Height hold in a small indoor quadcopter relies on a pressure sensor that propeller gusts must not disturb, though slow changes of air pressure must reach its port. The sensor stands about 0.95 mm high on the underside of a circuit board, is under 3 mm long, and faces a battery cell 2.2 mm below the board. A neighbouring pad and the housing wall leave a lane 4.2 mm wide for this part, which is fixed to the board before assembly; 200,000 are needed a year. The cell's flat top ends under the middle of that lane; from there toward the wall its edge is rounded, with a radius of 1.6 mm.

Air must pass through this part, but slowly, so the material is open-cell foam. A closed-cell pad would seal the port.

The pad is 2 mm thick. Between the sensor and the flat of the cell there is 2.2 − 0.95 = 1.25 mm, so the foam is pressed by 0.75 / 2 = 38 % there. Toward the wall the cell's edge falls away, 1 mm out from the pad's middle by 1.6 − √(1.6² − 1²) = 0.35 mm, and the foam is still pressed by 0.4 / 2 = 20 %. It bears on the sensor all round the port, and a gust has to go through the foam.

It is 3.6 mm wide, to fit the lane, and 6.2 mm long, so that it reaches past the sensor at both ends. Adhesive over the port would block it. The strip therefore carries adhesive in two lanes only, which leave the middle 3 mm bare and give 1.6 mm of grip on the board at each end.

A steel-rule die blanks it from that strip, with corners of 0.5 mm radius. How much the foam calms the reading is to be tested in flight.

CAD program (CadQuery, mm):

```python
"""Barometer pad."""

import cadquery as cq

SMALL_PAD = (3.6, 6.2, 2)
PAD_CORNER_R = 0.5


def foam_pad(length, width, thick):
    return (
        cq.Workplane("XY")
        .rect(length, width)
        .extrude(thick)
        .edges("|Z")
        .fillet(PAD_CORNER_R)
    )


result = foam_pad(*SMALL_PAD)
```
